- This piece ties the right rear of a rack drawer to the rear post and adjusts to the rack's depth. It goes in from behind, after the drawer is in place.
- Datums: front post face (depth), unit mid-height, rack centre line.
- Rear post: its rear face lies anywhere from 479 to 750 deep. M6 screws sit 31.75 apart in height, 232.55 from the centre line; the width limit is 241.3. The opening ends 225 from the centre.
- Guide channel on the drawer: 37.2 high inside, ending at depth 463. The free gap for the strap is 219.6 to 222.6 from the centre.
- Standoffs 7.1 mm across cross that gap at depths 59, 368 and 445, 8.65 below mid-height.
- The front ear's strap lies in the same gap, out to 220.3 from the centre, and ends at depth 84.
- Load: 45 N downward at the ear at the longest setting, 70 N at the shortest.
- Dry room; 2,000 a year.

Two standoffs stand in the way of a plain strap, so this one is a fork. Its slot is 7.9 mm wide, which leaves 0.4 mm a side, and its mouth flares to find the standoffs blind from behind.

At the shortest setting the strap runs from depth 86 to 462. It stops 2 mm behind the front ear's strap, so it never meets the first standoff, and takes in the other two. At 750 the tip is at 357, still past both, with 106 mm inside the channel.

The slot sits low, so the upper prong is 22.7 mm high and carries the bending. At the channel's end the moment is 45 N x 287 mm = 12.9 N m, on 2.5 x 22.7² / 6 = 215 mm³: about 60 MPa. S355 sheet 2.5 mm thick is ample and still slides in the 3 mm gap.

The rear end is bent out into an ear 43 mm high. Its slots, 9 x 6.8 mm, take up sideways scatter of the posts. It is laser-cut, bent and powder-coated.

The model, in OpenSCAD:

```openscad
/*
Right rear bracket. Goes into its channel from the rear of the rack, once the drawer is between the posts.

Drawn at the shortest setting: x is the depth from the front post's face, y the height from the unit's mid-height,
and z points outward from the strap's inner face, which lies 219.8 from the rack's centre line.
*/

$fn = 96;
eps = 0.01;

UNIT_H = 43.6;
RACK_W = 482.6;
RACK_COLUMNS = 465.1;
RACK_ROWS = 31.75;
RACK_SLOT = [9, 6.8];
MID_Z = UNIT_H / 2;
EAR_T = 2.5;
EAR_R = 3.75;
EAR_W = 15;
EAR_H = 43;
NECK_H = 22;
REAR_POST = 479;
REAR_STRAP = [86, 462];
REAR_STRAP_H = 36;
FORK_W = 7.9;
GUIDE_T = 1.8;
RAIL_X = 216.3;
RAIL_T = 1.5;
RAIL_OUT = RAIL_X + RAIL_T;
STRAP_X = RAIL_OUT + GUIDE_T + 0.2;
SLIDE_HS = [26.3, 19.9, 13.5];
SLIDE_Z = SLIDE_HS[0] / 2;
RAIL_SCREWS = [59, 368, 445];
POST_M4 = 7.1;
SIDES = [1, -1];

function arc(centre, r, from, to, steps = $fn / 4) =
    [for (i = [0:steps])
        let (a = from + (to - from) * i / steps)
        centre + r * [cos(a), sin(a)]];

module rounded_rect(size, r) {
    offset(r = r) offset(delta = -r) square(size, center = true);
}

// A slot along x, length over its round ends
module slot(length, width) {
    hull()
        for (s = SIDES)
            translate([s * (length - width) / 2, 0]) circle(d = width);
}

// A strap whose inner face lies plate_x from the rack's centre line, with a neck that is bent out into a rack ear, which bears on the post at x = face.
module ear(plate_x, face, strap, height) {
    root = face - EAR_R;
    tip = RACK_W / 2 - plate_x;
    reach = EAR_R + EAR_T;
    middle = (strap[0] + strap[1]) / 2;

    module plate() {
        translate([middle, 0, 0])
            linear_extrude(EAR_T)
                rounded_rect([strap[1] - strap[0], height], 3);
    }

    module neck() {
        rotate([90, 0, 0])
            linear_extrude(NECK_H, center = true)
                polygon(concat(
                    [[middle, 0]],
                    arc([root, reach], reach, -90, 0),
                    [[root + reach, tip - 4], [root + EAR_R, tip - 4]],
                    arc([root, reach], EAR_R, 0, -90),
                    [[middle, EAR_T]]
                ));
    }

    module slots() {
        for (s = SIDES)
            translate([s * RACK_ROWS / 2, RACK_COLUMNS / 2 - plate_x])
                rotate(90) slot(RACK_SLOT[0], RACK_SLOT[1]);
    }

    module lug() {
        translate([face, 0, 0])
            rotate([90, 0, 90])
                linear_extrude(EAR_T)
                    difference() {
                        translate([0, tip - EAR_W / 2])
                            rounded_rect([EAR_H, EAR_W], 2.5);
                        slots();
                    }
    }

    union() {
        plate();
        neck();
        lug();
    }
}

tip = REAR_STRAP[0];
level = SLIDE_Z - MID_Z;

// a fork with a flared mouth passes the channel's standoffs
module fork() {
    translate([(tip - FORK_W + RAIL_SCREWS[2]) / 2, level, -eps])
        linear_extrude(EAR_T + 2 * eps)
            slot(RAIL_SCREWS[2] - tip + FORK_W + POST_M4 + 0.2, FORK_W);
}

module mouth() {
    translate([0, 0, -eps])
        linear_extrude(EAR_T + 2 * eps)
            polygon([
                [tip - eps, level - FORK_W / 2 - 1.5],
                [tip, level - FORK_W / 2 - 1.5],
                [tip + 8, level - FORK_W / 2],
                [tip + 8, level + FORK_W / 2],
                [tip, level + FORK_W / 2 + 1.5],
                [tip - eps, level + FORK_W / 2 + 1.5]
            ]);
}

difference() {
    ear(STRAP_X, REAR_POST, REAR_STRAP, REAR_STRAP_H);
    fork();
    mouth();
}
```
